The solar deck of a small survey boat has a welded aluminium frame. Between each main stringer and the side rail, short members support the deck's edge.

Datum: the stringer's outer face, at the frame's top, on the member's centreline.

- The side rail's inner face is 280 mm away. Rail and stringer are 20 and 30 mm deep, flush on top.
- Two deck sheets meet over the centreline. Each is held by a 4.2 mm tapping screw, 220 mm out and 13 mm to its side.
- A cable clip hangs below from another such screw, 42 mm out.
- Two people carry the 30 kg deck by its side rails: about 75 N a hand, 300 mm from the stringer's face.
- Spray and rain get in at screw holes.
- 60 a year.

Sawn box tube suits this job: a flat top wide enough for two sheets, and closed sides to weld all round. I use 40 × 20 × 2 mm in 6063-T6, as deep as the side rail, so the tube meets it flush above and below. Both ends are cut square to a length of 280 mm.

One hand's load gives 75 × 300 / 1,380 = 16 MPa at the stringer. Heat-affected 6063 bears about 65, so the weld has a good margin for carrying.

The 40 mm width puts each sheet screw 13 mm from the centreline and 7 mm from the tube's edge. Pilots are 3.3 mm, so the screws cut their thread in the 2 mm wall. Since water can enter at the top, two 5 mm drains go through the underside, 70 mm each side of the middle. Every rib gets the clip's pilot, so that all are alike.

The model, in CadQuery:

```python
"""Outer rib. The origin is the middle of the tube: the stringer's outer face lies at x = -140, and the frame's top at z = 10."""

import cadquery as cq

TUBE_W, TUBE_H, TUBE_WALL, TUBE_R = 40, 20, 2, 3
STRINGER_W = 60
DECK_HALF = 590
STRINGER_X = 240
OUTER_RIB = DECK_HALF - TUBE_W - STRINGER_X - STRINGER_W / 2
OUTER_RIB_X = STRINGER_X + (STRINGER_W + OUTER_RIB) / 2
DECK_SCREWS_X, DECK_SCREW_Y = (-490, 0, 490), 13  # DECK_SCREW_Y: from the middle of a rib
PILOT, CLIP_X = 3.3, 300
FRAME_DRAIN_D, FRAME_DRAIN_X = 5, 70  # under each rail and rib that has screws in its top, to both sides of its middle
P_CLIP_NYLON_HX = 12.0  # from the cable's axis to the screw
RIB_SCREWS = [(DECK_SCREWS_X[-1] - OUTER_RIB_X, s * DECK_SCREW_Y) for s in (-1, 1)]
DRAINS = [(s * FRAME_DRAIN_X, 0) for s in (-1, 1)]

bore = (
    cq.Workplane("XY")
    .box(OUTER_RIB, TUBE_W - 2 * TUBE_WALL, TUBE_H - 2 * TUBE_WALL)
    .edges("|X")
    .fillet(TUBE_R - TUBE_WALL)
)
tube = cq.Workplane("XY").box(OUTER_RIB, TUBE_W, TUBE_H).edges("|X").fillet(TUBE_R).cut(bore)

deck_screws = cq.Workplane("XY").pushPoints(RIB_SCREWS).circle(PILOT / 2).extrude(TUBE_H)
clip_screw = cq.Workplane("XY").center(CLIP_X + P_CLIP_NYLON_HX - OUTER_RIB_X, 0).circle(PILOT / 2).extrude(-TUBE_H)
drains = cq.Workplane("XY").pushPoints(DRAINS).circle(FRAME_DRAIN_D / 2).extrude(-TUBE_H)

result = tube.cut(deck_screws).cut(clip_screw).cut(drains)
```
